Under the hot plate of a laboratory shaker lies a bonded foil heater. Something must keep its heat out of the aluminium carrier below and press the foil gently against the plate. Origin: middle of the carrier's top face.

- Gap between carrier and foil: 3.7 mm. The carrier has three windows: 37 x 36 mm at (±31.5, 13) and 60 x 20 mm at (0, -24).
- Surrounding frame: opening 110 x 69 mm.
- Foil temperature: up to 105 °C; carrier about 50 K cooler. Heater power is 100 W, and no more than 15 W should be lost this way.
- Stay clear of: a 12 mm round boss in the middle; screw heads 7.6 mm across at (±44, -26) and (0, 29.5); a thermal fuse, 8 x 4 mm at (2, 20); a lead patch, 6 x 9 mm at (13, 27), whose wires leave toward (28, 31).
- It shakes with the platform at 3,000 rpm and must not wander.
- Yearly need: 1,000.

Soft silicone foam does both jobs: it insulates, stands 200 °C and acts as a wide, weak spring. I start from 5 mm sheet, which the 3.7 mm gap squeezes by a quarter wherever the carrier is solid. That pressure supports the foil there and keeps the pad in place; over the windows the foam spans freely.

The outline is 109 x 68 mm, 0.5 mm inside the frame all round. After the cut-outs about 6,300 mm² remains. With a conductivity of about 0.1 W/mK, the loss is 0.1 x 0.0063 / 0.0037 = 0.17 W/K, or 8.5 W at 50 K.

One large notch from the long edge clears the fuse, the lead patch, its wires and the third screw together, so no narrow strips are left between them. Two notches, 10 mm wide, clear the other screw heads, and a 14 mm hole clears the boss. All cuts go straight through one thickness, so a steel-rule die makes the pad in one stroke.

The model, in FreeCAD:

```python
"""Insulating pad."""

import FreeCAD as App
import Part
from FreeCAD import Vector

IDLERS = [(-44, -26), (44, -26), (0, 29.5)]
PLATE_L = 118
PLATE_W = 77
LEDGE = 4
INSERT_FLANGE_D = 12
PAD_T = 5


def block(x0, x1, y0, y1, z0, z1, r):
    """A pad or pocket drawn at z0 and extruded to z1."""
    box = Part.makeBox(x1 - x0, y1 - y0, z1 - z0, Vector(x0, y0, z0))
    uprights = [e for e in box.Edges if e.BoundBox.ZLength > (z1 - z0) / 2]
    return box.makeFillet(r, uprights)


def pad(length, width, z0, z1, r):
    return block(-length / 2, length / 2, -width / 2, width / 2, z0, z1, r)


mat = pad(PLATE_L - 2 * LEDGE - 1, PLATE_W - 2 * LEDGE - 1, 0, PAD_T, 3)
mat = mat.cut(block(-7, 34, 16, PLATE_W, 0, PAD_T, 2))  # room for the thermal fuse, the lead patch, its wires and the third screw
for x, y in IDLERS[:2]:
    mat = mat.cut(block(x - 5, x + 5, -PLATE_W, y + 5, 0, PAD_T, 2))
mat = mat.cut(Part.makeCylinder((INSERT_FLANGE_D + 2) / 2, PAD_T))

result = mat
Part.show(result)
```
